This plate closes the input end of a reducer's carrier and holds the upper ends of three cranks. Heights in mm from its joint face, angles from crank one.
- Three posts meet it at 60, 180 and 300 degrees. M8 × 25 socket screws, heads 13 × 8, at radius 48.7, ±12.2 degrees from each; the posts take 15 mm of thread. Taper pins 8 × 30, 1 : 50, in holes 8.26 across at the joint, radii 39, 39, 38.
- Forty 8.5 balls roll on it: circle 136, height 11, contact 40 degrees away from the joint.
- Bearing cups, 35 outside, radius 41 at 0, 120 and 240 degrees, backs at 12.75; behind each a shim of about 1 and a 35 × 1.5 circlip.
- Needle cages sweep radius 18.6 round each crank, just below the joint.
- Gears and their clips turn from height 20 up, reaching 33 from each crank's axis.
- Half of 780 N m crosses the joint.
- 3,000 a year.

The plate's raceway and crank seats have to be true to the posts it is screwed to, so I finish them and its taper holes only after joining plate and posts. From then on the two are a pair. It is a C45 forging, turned and bored, with the ball raceway induction-hardened and ground in the plate itself. A loose inner ring would not fit: there are only 5.2 mm between the crank seats and the raceway.

At 18.5 mm thick it stays 1.5 mm below the gears' clips. The screw heads sink into 8.5 mm counterbores, which leave 10 mm of plate under them and 15 mm of screw for the posts. The taper holes open to 8.63 mm at the top, so the pins are driven from there.

Each 35 mm seat is bored through and has a 37 mm circlip groove, 1.6 wide, near the top. A 1.5 mm chamfer at its lower mouth clears the needle cages.

The model, in FreeCAD:

```python
"""Carrier plate."""

import math
import FreeCAD as App
import Part
from FreeCAD import Vector

LEAD_IN = 0.5  # chamfer on bores, seats and rims
STAGE_Z, STAGE_W = 24, 24
STAGE_TOP = STAGE_Z + STAGE_W
BALL_D = 8.5
BALL_CIRCLE = 136
CONTACT_ANGLE = 40
RACE_R = 0.52 * BALL_D
RING_BALL_Z = 10
SPACER_T = 1
UPPER_BALL_Z = STAGE_TOP + SPACER_T + RING_BALL_Z
CARRIER_D, PLATE_TOP, CENTRE_BORE = 133, 66.5, 38
PLATE_T = PLATE_TOP - STAGE_TOP
CRANK_ANGLES = (0, 120, 240)
POST_ANGLES = (60, 180, 300)
SCREW_R, SCREW_SPREAD = 48.7, 12.2
SCREW_HOLE = 9
COUNTERBORE_D = 14
COUNTERBORE_H = 8.5
DOWEL_RADII = (39, 39, 38)  # one stands further in, so that the pair goes together in one position only
DOWEL_D = 8
DOWEL_TAPER = 1 / 50
DOWEL_PRESS = 0.02
DOWEL_IN_POST = 14
DOWEL_HOLE = DOWEL_D + DOWEL_TAPER * DOWEL_IN_POST - DOWEL_PRESS  # where post and plate meet
DOWEL_MOUTH = DOWEL_HOLE + DOWEL_TAPER * PLATE_T
SEAT_MOUTH = 1.5  # chamfer of the crank seats at the joint face, which clears the needle cages
CRANK_R = 41
TAPER_OD = 35
TAPER_T = 11.75
WASHER_T = 1
SHIM_T = 1
CRANK_PRELOAD = 0.02
BORE_CLIP_T = 1.5
BORE_GROOVE_D, BORE_GROOVE_W = 37, 1.6
UPPER_CUP_Z = STAGE_TOP + WASHER_T + TAPER_T
SHIM_Z = UPPER_CUP_Z - CRANK_PRELOAD
UPPER_GROOVE_Z = SHIM_Z + SHIM_T + BORE_CLIP_T - BORE_GROOVE_W


def polar(radius, angle):
    return radius * math.cos(math.radians(angle)), radius * math.sin(math.radians(angle))


CRANK_PLACES = [polar(CRANK_R, angle) for angle in CRANK_ANGLES]
SCREW_PLACES = [polar(SCREW_R, post + side * SCREW_SPREAD) for post in POST_ANGLES for side in (-1, 1)]
DOWEL_PLACES = [polar(radius, post) for radius, post in zip(DOWEL_RADII, POST_ANGLES)]


def circles(part, diameter, *heights):
    """The round edges of that diameter at those heights."""
    return [e for e in part.Edges if isinstance(e.Curve, Part.Circle)
            and abs(2 * e.Curve.Radius - diameter) < 1e-4 and any(abs(e.Curve.Center.z - z) < 1e-4 for z in heights)]


def raceway(side, shoulder_d):
    """A raceway's section, heights from the balls' centre toward the open end of the bearing; side 1 outer, -1 inner.
    Gives the groove's centre, its deepest point, the point of contact and where it meets the shoulder."""
    across, along = polar(side, -CONTACT_ANGLE)
    slack = RACE_R - BALL_D / 2
    r, z = BALL_CIRCLE / 2 - slack * across, -slack * along
    shoulder = (shoulder_d / 2, z - side * math.sqrt(RACE_R**2 - (shoulder_d / 2 - r) ** 2))
    return (r, z), (r + side * RACE_R, z), (r + RACE_R * across, z + RACE_R * along), shoulder


_, deepest, contact, shoulder = (Vector(r, 0, UPPER_BALL_Z - STAGE_TOP + z) for r, z in raceway(-1, CARRIER_D))
outline = Part.makePolygon([
    deepest,
    Vector(deepest.x, 0, 0),
    Vector(CENTRE_BORE / 2, 0, 0),
    Vector(CENTRE_BORE / 2, 0, PLATE_T),
    Vector(CARRIER_D / 2, 0, PLATE_T),
    shoulder,
])
groove = Part.Arc(shoulder, contact, deepest).toShape()
profile = Part.Face(Part.Wire(outline.Edges + [groove]))
plate = profile.revolve(Vector(0, 0, 0), Vector(0, 0, 1), 360)

cutters = []
for x, y in CRANK_PLACES:
    cutters.append(Part.makeCylinder(TAPER_OD / 2, PLATE_T, Vector(x, y, 0)))
for x, y in SCREW_PLACES:
    cutters.append(Part.makeCylinder(SCREW_HOLE / 2, PLATE_T, Vector(x, y, 0)))
    cutters.append(Part.makeCylinder(COUNTERBORE_D / 2, COUNTERBORE_H, Vector(x, y, PLATE_T - COUNTERBORE_H)))
for x, y in DOWEL_PLACES:
    cutters.append(Part.makeCone(DOWEL_HOLE / 2, DOWEL_MOUTH / 2, PLATE_T, Vector(x, y, 0)))
for x, y in CRANK_PLACES:
    cutters.append(Part.makeCylinder(BORE_GROOVE_D / 2, BORE_GROOVE_W, Vector(x, y, UPPER_GROOVE_Z - STAGE_TOP)))
plate = plate.cut(cutters).removeSplitter()

rims = [e for d in (CARRIER_D, 2 * deepest.x, CENTRE_BORE, COUNTERBORE_D, DOWEL_HOLE, DOWEL_MOUTH) for e in circles(plate, d, 0, PLATE_T)]
plate = plate.makeChamfer(LEAD_IN, rims + circles(plate, TAPER_OD, PLATE_T))
plate = plate.makeChamfer(SEAT_MOUTH, circles(plate, TAPER_OD, 0))

result = plate
Part.show(result)
```
